Design the cover that keeps spray and knocks off the frame and electronics of a hull-washing crawler. It sees salt water and sun; 100 a year. It must lift straight off.

Datum: hull surface under the drive axle; x forward, y left, z up.
- Frame threads M4, y ±134: at x −139, z 192 and x 139, z 196. Frame sides end at y ±182, tyres begin at ±206.
- Axle housings, 76 diameter, pass out sideways at x 0, z 150; screw heads round them reach out to 54 radius and y ±190.
- Deck and post, 150 wide, run forward from x 58. A crossbar (x 58 to 83, y ±130) tops out at z 322.
- Tether plug, 30 wide, leaves rearward at z 204 to 236.
- Through the roof: posts 26 diameter at (−5, ±172); tether lugs 18 x 6 at (−122, ±149), which widen to 26 under the roof, below z 284; a hose bracket 22 x 108 at x −90.
- A spray bar sweeps above z 331. Its nozzles need balls of 78 radius round (187, ±125, 338).

This is a large, lightly loaded shell, and 100 a year won't pay for an injection mould. I vacuum-form it in ASA, which stands sun and salt, and draw it 3 mm thick. The upright walls lean 1.2 degrees and the outer edges are rounded at 20 mm, so the sheet draws evenly and leaves the tool.

The roof top lies at z 326. That clears the crossbar by 1 mm inside and the spray bar by 5 mm outside, so a roof that stays thicker than drawn still passes. Its edges slope at 46 degrees. Two dishes of 80 mm radius, 6 mm deep, let the nozzles through at the front.

The openings are routed from above, behind and both sides. The axle notches, 58 mm in radius, are open at the hem, and a 160 mm notch is open to the front, so the cover lifts off past housings and deck once spray bar, hose, lifting eyes and the tether's grips on the lugs are off. Four screws hold it.

CAD program (CadQuery, mm):

```python
"""Cover."""

from math import cos, radians, sin, tan
import cadquery as cq

SIDES = (1, -1)  # left, right
CLEARANCE = {3: 3.4, 4: 4.5, 5: 5.5, 6: 6.6, 8: 9.0}  # ISO 273 medium
WHEEL_R = 150
SIDE_IN = 162
SIDE_T = 20
REAR_BAR_T = 20
DECK_Z = 190
DECK_T = 12
DECK_TOP = DECK_Z + DECK_T
EYE_X = -5
EYE_Y = SIDE_IN + SIDE_T / 2
LUG_X = -122
LUG_Y = 149
LUG_T = 6
HOSE_X = -90
HOSE_POST_Y = 45
COVER_X, COVER_Y, COVER_HEM, COVER_EAVE, COVER_R, COVER_T = 142, 192, 145, 280, 20, 3
COVER_TOP = 326  # the roof may keep the full 5.2 of its sheet and then still passes 2.8 under the swinging bar
COVER_DRAFT = 1.2  # the upright walls lean for the forming tool
ARCH_HALF, ARCH_TOP, NOTCH_X, NOTCH_HALF, AXLE_NOTCH_R, COVER_SCREW_Y = 33, 241, 45, 80, 58, 134
DISH_Y, DISH_R, DISH_DEEP = 125, 80, 6  # two dishes in the front hip clear the inner nozzles at their steepest and at full swing


def polar(radius, angle):
    return radius * cos(radians(angle)), radius * sin(radians(angle))


def flare(z):
    """How far the walls stand out at a height; they touch the frame at the deck's top."""
    return (DECK_TOP - z) * tan(radians(COVER_DRAFT))


def cover_body(inset):
    """A box with a hipped roof, dished under the inner nozzles, all edges rounded, that far inside the cover's face."""
    low, eave, top = COVER_HEM - 30, COVER_EAVE - COVER_R * tan(radians(22.5)), COVER_TOP - COVER_R
    ahead, above = polar(COVER_R + DISH_R - DISH_DEEP, 45)
    half_x, half_y = COVER_X - COVER_R, COVER_Y - COVER_R
    dishes = (
        cq.Workplane(origin=(half_x + flare(eave) + ahead, 0, eave + above))
        .pushPoints([(0, side * DISH_Y) for side in SIDES])
        .sphere(COVER_R + DISH_R)
    )
    core = (
        cq.Workplane(origin=(0, 0, low))
        .rect(2 * (half_x + flare(low)), 2 * (half_y + flare(low)))
        .workplane(offset=eave - low)
        .rect(2 * (half_x + flare(eave)), 2 * (half_y + flare(eave)))
        .workplane(offset=top - eave)
        .rect(2 * (half_x + eave - top), 2 * (half_y + eave - top))
        .loft(ruled=True)
        .cut(dishes)
    )
    skin = core.solids().val().shell([], COVER_R - inset).outerShell()
    above_hem = cq.Workplane(origin=(0, 0, COVER_HEM)).box(
        2 * COVER_X + 20, 2 * COVER_Y + 20, COVER_TOP, centered=(True, True, False)
    )
    return cq.Workplane(obj=cq.Solid.makeSolid(skin)).intersect(above_hem)


def cover_openings():
    """What is routed out from above, from the rear and from both sides."""
    height = COVER_TOP + 1
    notch = (
        cq.Workplane(origin=(NOTCH_X, 0, 0))
        .box(2 * COVER_X, 2 * NOTCH_HALF, height, centered=(False, True, False))
        .edges("|Z").fillet(5)
    )
    hose = (
        cq.Workplane(origin=(HOSE_X, 0, 0))
        .box(28, 2 * HOSE_POST_Y + 23, height, centered=(True, True, False))
        .edges("|Z").fillet(4)
    )
    eyes = (
        cq.Workplane()
        .pushPoints([(EYE_X, side * (EYE_Y - 3)) for side in SIDES])
        .ellipse(20, 17)
        .extrude(height)
    )
    lugs = (
        cq.Workplane()
        .pushPoints([(LUG_X, side * LUG_Y) for side in SIDES])
        .slot2D(28, LUG_T + 3)
        .extrude(height)
    )
    hem = COVER_HEM - 10
    arch = (
        cq.Workplane("YZ")
        .polyline([(-90, hem), (-90, COVER_HEM), (-ARCH_HALF, COVER_HEM), (-ARCH_HALF, ARCH_TOP),
                   (ARCH_HALF, ARCH_TOP), (ARCH_HALF, COVER_HEM), (90, COVER_HEM), (90, hem)])
        .close()
        .extrude(-(COVER_X + 5))
        .edges("|X and >Z").fillet(ARCH_HALF - 1)
        .edges("|X")
        .edges(cq.selectors.BoxSelector((-COVER_X - 10, -ARCH_HALF - 1, COVER_HEM - 1),
                                        (10, ARCH_HALF + 1, COVER_HEM + 1)))
        .fillet(30)
    )
    axle = (
        cq.Workplane("XZ")
        .center(0, WHEEL_R - 10)
        .slot2D(20 + 2 * AXLE_NOTCH_R, 2 * AXLE_NOTCH_R, 90)
        .extrude(COVER_Y + 5, both=True)
    )
    return notch, hose, eyes, lugs, arch, axle


def make_cover():
    cover = cover_body(0).cut(cover_body(COVER_T))
    for opening in cover_openings():
        cover = cover.cut(opening)
    for way, z in ((-1, DECK_TOP - REAR_BAR_T / 2), (1, DECK_Z + DECK_T / 2)):
        screws = (
            cq.Workplane("YZ", origin=(way * (COVER_X + flare(z - 3) + 1), 0, z))
            .pushPoints([(side * COVER_SCREW_Y, 0) for side in SIDES])
            .circle(CLEARANCE[4] / 2)
            .extrude(-way * (COVER_T + 2))
        )
        cover = cover.cut(screws)
    return cover


result = make_cover()
```
